Two of these carry a rack power unit of 1.7 kg in a 19-inch rack, one at each end; 40,000 are needed a year. The case is 438 mm wide and 43.65 mm high. Over both parts the width must be 482.6 mm, with the front flush with the case. The rack's M6 holes are 465.1 mm apart across and 31.75 mm apart in height, about mid-height, and the posts leave 450 mm between them. Each end wall of the case has four M3 threads on a 24 mm square, centred at mid-height and 21.8 mm behind the front face; their screw heads and washers stand 2.8 mm high. A stiff plug may push the unit forward with 60 N, at worst all on one side. Dry indoor air.

An angle of 1.9 mm DC01 steel does this: a 22.3 mm flange for the rack and a 43.65 mm leg along the case. With the screw heads, the leg takes 4.7 mm of the 6 mm beside the case.

With all 60 N at one ear, the lever from rack screw to leg is 11.7 mm: 60 x 11.7 / (43.65 x 1.9² / 6) = 27 MPa, which is low for this steel.

The rack slots are 10.5 x 7.2 mm, so an M6 screw finds its hole even when the posts are slightly off. A T-shaped keyhole lies between them.

The ear is symmetric about mid-height, so one piece serves both ends and one progressive die makes it, with a single bend of 1.5 mm inside radius. The leg's four 3.6 mm holes form a square, so the ear can also be fitted turned by a quarter. Black powder finishes it.

CAD program (CadQuery, mm):

```python
"""Ear. The origin lies on the case's front corner, half way up."""

import cadquery as cq

RACK_W, HEIGHT, RACK_HOLES, RACK_PITCH = 482.6, 43.65, 465.1, 31.75
WIDTH = 438
EAR_T, EAR_R, EAR_LEG, EAR_CORNER = 1.9, 1.5, HEIGHT, 1.5
EAR_OUT = (RACK_W - WIDTH) / 2
SLOT_L, SLOT_W, SLOT_OUT = 10.5, 7.2, 0.7  # for M6 rack screws; the slots reach a little further out than in
SLOT_X = (RACK_HOLES - WIDTH) / 2 + SLOT_OUT
KEY_W, KEY_L, KEY_X, KEY_STEM = 5.5, 12, 16.8, 5
EAR_PITCH, EAR_HOLE = 24, 3.6  # a square, so that the ear also goes on turned
EAR_SCREWS = [(EAR_LEG / 2 + i * EAR_PITCH / 2, j * EAR_PITCH / 2) for i in (-1, 1) for j in (-1, 1)]

angle = (
    cq.Workplane("XY")
    .polyline([(0, 0), (EAR_OUT, 0), (EAR_OUT, EAR_T), (EAR_T, EAR_T), (EAR_T, EAR_LEG), (0, EAR_LEG)])
    .close()
    .extrude(HEIGHT / 2, both=True)
    .edges("|Z").edges(cq.selectors.NearestToPointSelector((EAR_T, EAR_T, 0))).fillet(EAR_R)
    .edges("|Z").edges(cq.selectors.NearestToPointSelector((0, 0, 0))).fillet(EAR_R + EAR_T)
    .edges("(|Y and >X) or (|X and >Y)").fillet(EAR_CORNER)
)

ear = (
    angle
    .copyWorkplane(cq.Workplane("XZ"))
    .pushPoints([(SLOT_X, RACK_PITCH / 2), (SLOT_X, -RACK_PITCH / 2)])
    .slot2D(SLOT_L, SLOT_W)
    .cutBlind(-EAR_T)
    .copyWorkplane(cq.Workplane("XZ"))
    .pushPoints([(KEY_X, 0)])
    .slot2D(KEY_L, KEY_W, 90)
    .cutBlind(-EAR_T)
    .copyWorkplane(cq.Workplane("XZ"))
    .pushPoints([(KEY_X - KEY_STEM / 2, 0)])
    .slot2D(KEY_STEM + KEY_W, KEY_W)
    .cutBlind(-EAR_T)
    .copyWorkplane(cq.Workplane("YZ"))
    .pushPoints(EAR_SCREWS)
    .circle(EAR_HOLE / 2)
    .cutBlind(EAR_T)
)

result = ear
```
